Where the lead leaves a micro servo, something must close the opening, hold the lead against a tug and keep the circuit board pressed up in its place. Datum: middle of the servo's base, z up, y towards the lead.

The lead is three 1.1 mm wires side by side, centred at z 2.3. The end wall belongs to the bottom cup, and its outer face is at y 11.5. It has a notch 5 mm wide, open at the top, from z 1.0 to the seam at z 8.4. The wall is 1.2 mm thick, but only 0.7 near the top, where a lip of the middle case comes down 0.02 behind it. The board's underside is at z 7.6 and its edge at y 10.3.

Outside, no more than 1 mm may stand proud, because the servo tilts into a tight cut-out. Grease may reach the part. Plan for 5,000 a year.

One soft piece can do all three jobs by being slightly too big, so I compression mould it in NBR, which stands grease.

The body fills the 5 mm notch and rises 0.3 mm above the seam, so closing the case squeezes it tight. A step near the top makes room for the lip, with 0.13 mm of squeeze. Behind the wall, ears 7 mm wide and 1 mm thick overlap it by 1 mm each side, and take a pull on the lead. They reach 0.2 mm past the board's underside, so they press the board upwards.

The slot for the lead is 0.9 mm high for 1.1 mm wires. It grips them, and the lead is bonded in it so that a tug reaches the ears. Outside, a tapered boot of 6.2 × 2.8 mm covers the notch around the lead. It stands out only 0.85 mm, which gives little bending support but lets the servo tilt in.

The part in FreeCAD (millimetres):

```python
"""Grommet. The origin lies at the lead's height over the middle of the base; the boot points to +y. The lead is bonded in its slot."""

import math
import FreeCAD as App
import Part
from FreeCAD import Vector

WIDTH = 12
LENGTH = 23
LOWER_SEAM = 8.4
WALL = 0.7  # of cover and cup
BAY_WALL = 1.6
CUP_FLOOR = 1
WIRE_ROOM_END = 10.3
WIRE_ROOM_R = 1.6
NOTCH_W = 5  # for the grommet, down to the cup's floor
BOARD_T = 0.8
BOARD_Z = LOWER_SEAM - BOARD_T
WIRE_D = 1.1
LEAD_Z = 2.3
BOOT_W, BOOT_H, BOOT_L, BOOT_R, BOOT_TAPER = 6.2, 2.8, 0.85, 1.1, 5
EARS_W, EARS_T = 7, 1  # behind the cup's wall
LEAD_GRIP, NOTCH_GRIP, LIP_GRIP, BOARD_GRIP = 0.2, 0.3, 0.15, 0.2  # the grommet is squeezed by lead, middle case and board


def line(start, end):
    return Part.LineSegment(start, end).toShape()


def arc(start, middle, end):
    return Part.Arc(start, middle, end).toShape()


def boot_outline(y, less=0):
    """The boot's rounded outline at y, smaller by less on every side."""
    x, z, r = BOOT_W / 2 - less, BOOT_H / 2 - less, BOOT_R - less
    k = r * (1 - math.sqrt(0.5))
    ends = [Vector(px, y, pz) for px, pz in (
        (x - r, z), (x, z - r), (x, r - z), (x - r, -z),
        (r - x, -z), (-x, r - z), (-x, z - r), (r - x, z))]
    middles = [Vector(px, y, pz) for px, pz in (
        (x - k, z - k), (x - k, k - z), (k - x, k - z), (k - x, z - k))]
    edges = []
    for i, middle in enumerate(middles):
        edges.append(arc(ends[2 * i], middle, ends[2 * i + 1]))
        edges.append(line(ends[2 * i + 1], ends[(2 * i + 2) % 8]))
    return Part.Wire(edges)


floor = CUP_FLOOR - LEAD_Z

# Its ears take a pull on the lead, and press the board into its rebate
# Their outer corners follow the rounded corners of the wire room
corner_x = WIDTH / 2 - BAY_WALL - WIRE_ROOM_R
corner_y = WIRE_ROOM_END - WIRE_ROOM_R
corner_angle = math.asin((EARS_W / 2 - corner_x) / WIRE_ROOM_R)


def ear_corner(side, angle):
    return Vector(side * (corner_x + WIRE_ROOM_R * math.sin(angle)),
                  corner_y + WIRE_ROOM_R * math.cos(angle), floor)


front_left = Vector(-EARS_W / 2, WIRE_ROOM_END - EARS_T, floor)
front_right = Vector(EARS_W / 2, WIRE_ROOM_END - EARS_T, floor)
right = [ear_corner(1, a) for a in (corner_angle, corner_angle / 2, 0)]
left = [ear_corner(-1, a) for a in (0, corner_angle / 2, corner_angle)]
ears_outline = Part.Wire([
    line(front_left, front_right),
    line(front_right, right[0]),
    arc(*right),
    line(right[2], left[0]),
    arc(*left),
    line(left[2], front_left),
])
ears = Part.Face(ears_outline).extrude(Vector(0, 0, BOARD_Z + BOARD_GRIP - CUP_FLOOR))

# It fills the notch, with a step under the lip
steps = []
for depth, top in ((LENGTH / 2 - WIRE_ROOM_END, BOARD_Z), (WALL + LIP_GRIP, LOWER_SEAM + NOTCH_GRIP)):
    steps.append(Part.makeBox(NOTCH_W, depth, top - CUP_FLOOR,
                              Vector(-NOTCH_W / 2, LENGTH / 2 - depth, floor)))

boot = Part.makeLoft([
    boot_outline(LENGTH / 2),
    boot_outline(LENGTH / 2 + BOOT_L, BOOT_L * math.tan(math.radians(BOOT_TAPER))),
], True, True)

slot_r = (WIRE_D - LEAD_GRIP) / 2
slot_end = 3 * WIRE_D / 2
slot_x = slot_end - slot_r
slot_y = LENGTH / 2 - 2 * BAY_WALL
slot_outline = Part.Wire([
    line(Vector(-slot_x, slot_y, -slot_r), Vector(slot_x, slot_y, -slot_r)),
    arc(Vector(slot_x, slot_y, -slot_r), Vector(slot_end, slot_y, 0), Vector(slot_x, slot_y, slot_r)),
    line(Vector(slot_x, slot_y, slot_r), Vector(-slot_x, slot_y, slot_r)),
    arc(Vector(-slot_x, slot_y, slot_r), Vector(-slot_end, slot_y, 0), Vector(-slot_x, slot_y, -slot_r)),
])
slot = Part.Face(slot_outline).extrude(Vector(0, 4 * BAY_WALL, 0))

grommet = ears.multiFuse(steps + [boot]).removeSplitter()
result = grommet.cut(slot).removeSplitter()
Part.show(result)
```
